A current-limiting fuse has a moulded, glass-filled polyester case with two chambers: one for hot exhaust gas, one for sand and a silver ribbon. We need the terminal that takes 20 A through the wall between them and lets no gas past.

Measure from the centre of its contact face in the gas chamber. A sprung clip with a 3 mm dimple presses there with about 30 N. The clip arrives from above, sliding down the chamber's wall, which lies 0.8 mm behind the contact face in the upper half. The wall is 23 mm thick. The ribbon, 3.6 mm wide and 0.3 mm thick, lies flat across the other end, 30 mm from the contact face, and hangs down from there. The wall's boss ends 6 mm below the terminal's axis.

The fuse serves outdoors for 30 years. We make 20,000 a year, one terminal in each.

The terminal is a plain pin that has to conduct, seal and stay put. I turn it from free-cutting brass bar and mould it into the wall, so there is no separate seal or fastener.

It is 7.94 mm across and 30 mm long, which leaves 2 mm of resin under it in the boss. Two grooves, 3 mm wide and 1 mm deep, lie 7 and 14 mm from the contact face, well inside the wall. Resin fills them, which lengthens the path for gas and locks the pin. One groove's shoulder has 21.8 mm², so the clip's push gives 30 / 21.8 = 1.4 MPa. The core left in the grooves, 5.94 mm across, carries 20 / 27.7 = 0.7 A/mm².

A 0.6 mm chamfer on the contact end leads the clip's dimple over the edge that stands proud. The other end is left flat and full size for soldering the ribbon. Five micrometres of silver keep the contact's resistance low.

The part in build123d (millimetres):

```python
"""Button terminal."""

from build123d import *

BUTTON_L = 30
BUTTON_D = 7.94
BUTTON_GROOVES = (7, 14)
BUTTON_EDGE = 0.6
UP = (Align.CENTER, Align.CENTER, Align.MIN)


def hollow(outer, bore, length):
    with BuildPart() as part:
        Cylinder(outer / 2, length, align=UP)
        Cylinder(bore / 2, length, align=UP, mode=Mode.SUBTRACT)
    return part.part


with BuildPart() as part:  # the grooves seal it in the moulding
    Cylinder(BUTTON_D / 2, BUTTON_L, align=UP)
    chamfer(part.edges().sort_by(Axis.Z)[0], BUTTON_EDGE)
    add([Pos(0, 0, z) * hollow(2 * BUTTON_D, BUTTON_D - 2, 3) for z in BUTTON_GROOVES], mode=Mode.SUBTRACT)

result = part.part
```
